- Upright of a glazed swing leaf, 16 kg in all. One design serves the hinge edge and the free edge.
- Length 2129.2 mm. Heights below count from its foot.
- Rails butt against its inner edge. The top and bottom rails are 76.2 x 38.1 mm in section, with M6 threads at 19.05, 57.15, 2072.05 and 2110.15 mm. A middle rail has one at 1064.6 mm. All are 22 mm deep.
- A 4 mm pane in a rubber channel, 8.2 mm wide and 8 mm deep, enters the same edge.
- The outer edge takes either three hinge flanges, centred at 191.8, 1106.2 and 2020.6 mm and held by tapped plates 15 x 5 mm, or a brush strip for an 8 mm slot.
- A rubber floor seal, 9.2 mm wide at its neck, 10.4 mm across its barbs and 6 mm deep, runs across the foot.
- 1,600 a year.

The rails' section, 76.2 x 38.1 mm, suits the stile too, so one die makes both. It is extruded in 6063-T6 and anodised. Each narrow edge has an 8.2 mm slot that widens to 16.5 mm behind its lips. It takes the pane on one side and the hinge plates or brush on the other.

Five M6 screws cross the full width. Counterbores of 11 mm let their heads through the outer lips, down to the slot's floor at 14.5 mm. An 80 mm screw on a 0.7 mm serrated washer then has 17.6 mm of thread in the rail. Its pull would bend a hollow section inwards, so two webs of 1.6 mm join the cores behind the slots.

At the foot a notch 10 mm wide and 7 mm high lets the floor seal run through to the leaf's edge, its barbs squeezed by 0.2 mm a side. It ends below the lowest screw, which sits at 19 mm.

The part in FreeCAD (millimetres):

```python
"""Stile. It stands upright with z = 0 at mid-length, so its foot is at z = -LEAF_H / 2; its outer edge is at -X."""

import FreeCAD as App
import Part
from FreeCAD import Vector

HEAD = 2142  # underside of the transom rail
GAP = 6.4  # at each leaf's head, foot and hinge edge
BAR, STILE, CORNER = 38.1, 76.2, 2
LEAF_H = HEAD - 2 * GAP
SLOT, LIP, COUNTERBORE = 8.2, 2.5, 11
CAVITY, CAVITY_DEPTH, FLOOR, SLOT_DEPTH = 16.5, 7, 11, 14.5
WALL, EDGE_R = 1.6, 0.5
BOLT_CORE, BOLT_CLEAR = 5, 6.6  # M6
STILE_BOLTS = [0, *(s * (LEAF_H - k * BAR) / 2 for s in (-1, 1) for k in (1, 3))]
SEAL_NOTCH = (10, 7)  # passes the bottom seal under a stile


def prism(points, foot, length):
    corners = [Vector(x, y, foot) for x, y in points]
    return Part.Face(Part.makePolygon(corners + corners[:1])).extrude(Vector(0, 0, length))


def upright_edges(shape):
    return [e for e in shape.Edges if abs(e.tangentAt(e.FirstParameter).z) > 0.9]


def profile(width, length):
    """Hollow extrusion with a T-slot in each edge and a screw bore behind each slot."""
    foot = -length / 2

    slot = [(0, SLOT), (LIP, SLOT), (LIP, CAVITY), (CAVITY_DEPTH, CAVITY), (SLOT_DEPTH, FLOOR)]
    slot_points = [(width / 2 - d, w / 2) for d, w in slot]
    slot_points += [(x, -y) for x, y in reversed(slot_points)]
    groove = prism(slot_points, foot, length)
    outside = Part.makeBox(width, BAR, length, Vector(-width / 2, -BAR / 2, foot))
    outside = outside.makeFillet(CORNER, upright_edges(outside))
    outside = outside.cut(groove).cut(groove.mirror(Vector(0, 0, 0), Vector(1, 0, 0)))
    slot_edges = [e for e in upright_edges(outside) if abs(e.CenterOfMass.y) < CAVITY]
    outside = outside.makeFillet(EDGE_R, slot_edges)

    void = [(LIP, BAR - 2 * WALL), *((d, w + 2 * WALL) for d, w in slot[2:])]
    void_points = [(width / 2 - d, w / 2) for d, w in reversed(void)]
    void_points += [(-x, y) for x, y in reversed(void_points)]
    hollow = prism(void_points, foot, length)
    hollow = hollow.makeFillet(EDGE_R, upright_edges(hollow))

    # two webs carry the screws' pull from core to core
    core = Part.makeBox(2 * SLOT_DEPTH, FLOOR, length, Vector(-SLOT_DEPTH, -FLOOR / 2, foot))
    core = core.makeFillet(EDGE_R, upright_edges(core))

    bores = [
        Part.makeCylinder(BOLT_CORE / 2, length, Vector(x, 0, foot)) for x in (-BAR / 2, BAR / 2)
    ]
    return outside.cut([hollow, hollow.mirror(Vector(0, 0, 0), Vector(0, 1, 0)), core, *bores])


member = profile(STILE, LEAF_H)
for z in STILE_BOLTS:
    start = Vector(-STILE / 2, 0, z)
    member = member.cut(Part.makeCylinder(BOLT_CLEAR / 2, STILE, start, Vector(1, 0, 0)))
    member = member.cut(Part.makeCylinder(COUNTERBORE / 2, LIP + 1, start, Vector(1, 0, 0)))
notch = Part.makeBox(STILE, *SEAL_NOTCH, Vector(-STILE / 2, -SEAL_NOTCH[0] / 2, -LEAF_H / 2))
stile = member.cut(notch).removeSplitter()

result = stile
Part.show(result)
```
